- Joins a moulded gear to a moulded wheel in a toy-sized robot's drive, and carries the wheel.
- Datum: the inner face of the housing's inner side plate; lengths run outwards.
- Side plates, plastic, in which it turns: 0 to 1.7 and 11.5 to 13.2.
- Gear hub, 4.8 across: 1.85 to 11.35. The gear is held between the plates while the axle is pushed through from the inner side.
- Wheel: its hub starts at 13.5, and the bore may end at 17.8. The tread's middle is at 16.4.
- Bores in all of these follow your diameters.
- Worst load at the tread: 18 N up and 12 N along the floor, with 175 N mm of torque between gear and wheel.
- Dry classroom, 175 rpm, 20,000 a year.

The axle enters every piece from one side, so the diameters must fall from the inner end outwards: a 3.4 mm head, a 2.4 mm seat for the gear and a 2 mm shank. The shank passes freely through the gear, and only the last part of the stroke is a press. The head's shoulder then stops on the gear's hub, and the head itself runs in the inner plate.

The 2 mm shank is the weak point. 18 and 12 N make 21.6 N, at 4.05 mm from the middle of the outer plate: 111 MPa in bending. The torque adds 111 MPa in shear, together some 220 MPa, which drawn low-carbon steel bears.

At 20,000 a year, heading from 2.4 mm wire beats turning: one blow extrudes the shank and the next upsets the head. Knurls under gear and wheel carry the torque. The length is 18 mm, and both ends have a 0.3 mm chamfer, which at the outer end seats in the wheel.

CAD program (OpenSCAD, mm):

```openscad
// Axle. Knurled under the gear and under the wheel; the knurls are not drawn.
//
// z = 0 is its inner end, 0.2 inward of the brief's datum, and +z points outwards.

$fn = 96;

MOTOR_Y = 25.6;
END_FLOAT = 0.15;
AXLE_D = 2;
AXLE_SEAT_D = 2.4;
AXLE_HEAD_D = 3.4;
AXLE_L = 18;
AXLE_Y = 20;
AXLE_POINT = 0.3;
FACE_OUT = 7.8;
FACE_IN = -5.4;
LOOP_WALL = 1.7;
// the ends of the gear's hub, from the motor's shaft, which lies 5.4 outward of the brief's datum
HUB_IN = FACE_IN + LOOP_WALL + END_FLOAT;
HUB_OUT = FACE_OUT - LOOP_WALL - END_FLOAT;

// As (radius, z) from its inner end: a head, the gear's seat, and a shank that passes freely through the gear.
module axle_section() {
    head = AXLE_HEAD_D / 2;
    seat = AXLE_SEAT_D / 2;
    shank = AXLE_D / 2;
    shoulder = MOTOR_Y + HUB_IN - AXLE_Y;
    neck = MOTOR_Y + HUB_OUT - AXLE_Y;
    polygon([
        [0, 0],
        [head - AXLE_POINT, 0],
        [head, AXLE_POINT],
        [head, shoulder],
        [seat + 0.15, shoulder],
        [seat, shoulder + 0.2],
        [seat, neck - 0.8],
        [shank, neck - 0.3],
        [shank, AXLE_L - AXLE_POINT],
        [shank - AXLE_POINT, AXLE_L],
        [0, AXLE_L]
    ]);
}

module axle() {
    rotate_extrude() axle_section();
}

axle();
```
